At both front corners of an AGV, the body's ledge and a top cover need a support 122 mm above a welded steel plate. Each is held by one M4 screw from above; the two screws are 35 mm apart across the vehicle. From the line through them, the plate runs 66 mm toward the vehicle's middle, and a caster bolt's tip, 8 mm thick, pokes through it 22 mm that way. Someone leaning on the corner brings 300 N. The vehicle works in dry halls, and 400 supports are needed a year.

A strip with one bend does this job: an upright wall and a flange on top. It is 4 mm S355, 55 mm wide, cut by laser, bent round a 4 mm inner radius and welded to the plate.

The wall's outer face stands 38 mm from the screw line, which keeps it 8 mm clear of the bolt's tip and well on the plate. The 50 mm flange reaches over to the screws and 12 mm past them.

The screws set the thickness: four millimetres gives M4 a full diameter of thread. The overhang would do with less. A lean on the corner bears on the flange's tip, 48 mm from the middle of the wall's thickness. There 300 N gives 14.4 N m, and 55 × 4²/6 = 147 mm³ brings it to 98 MPa, while S355 yields at 355 MPa. The threads are cut after welding, so that they match the body.

The model, in CadQuery:

```python
"""Corner post. Carries a front corner of the ledge and of the top cover.

The origin lies on the welded plate, at the middle of the wall's outer face; x points to the vehicle's front, toward the screws.
"""

import cadquery as cq

SHELL_TOP = 235
LEDGE_T = 5
LEDGE_Z = SHELL_TOP - LEDGE_T
CORNER_SCREW_X, CORNER_SCREW_Y = 410, 285
COVER_CORNER_Y = 250
PLATE_T, BEND_R = 4, 4
RIB_TOP = 100
CASTER_PLATE_T = 8
CASTER_PLATE_TOP = RIB_TOP + CASTER_PLATE_T
POST_X, POST_W, POST_FLANGE = 372, 55, 50

POST_H = LEDGE_Z - CASTER_PLATE_TOP
POST_THREADS = [(CORNER_SCREW_X - POST_X, side * (CORNER_SCREW_Y - COVER_CORNER_Y) / 2) for side in (-1, 1)]

t = PLATE_T
post = (
    cq.Workplane("XZ")
    .moveTo(0, 0)
    .lineTo(0, POST_H - t - BEND_R)
    .tangentArcPoint((t + BEND_R, POST_H), relative=False)
    .lineTo(POST_FLANGE, POST_H)
    .lineTo(POST_FLANGE, POST_H - t)
    .lineTo(t + BEND_R, POST_H - t)
    .tangentArcPoint((t, POST_H - t - BEND_R), relative=False)
    .lineTo(t, 0)
    .close()
    .extrude(POST_W / 2, both=True)
    .faces(">Z")
    .workplane(origin=(0, 0, POST_H))
    .pushPoints(POST_THREADS)
    .hole(4, t)
)

result = post
```
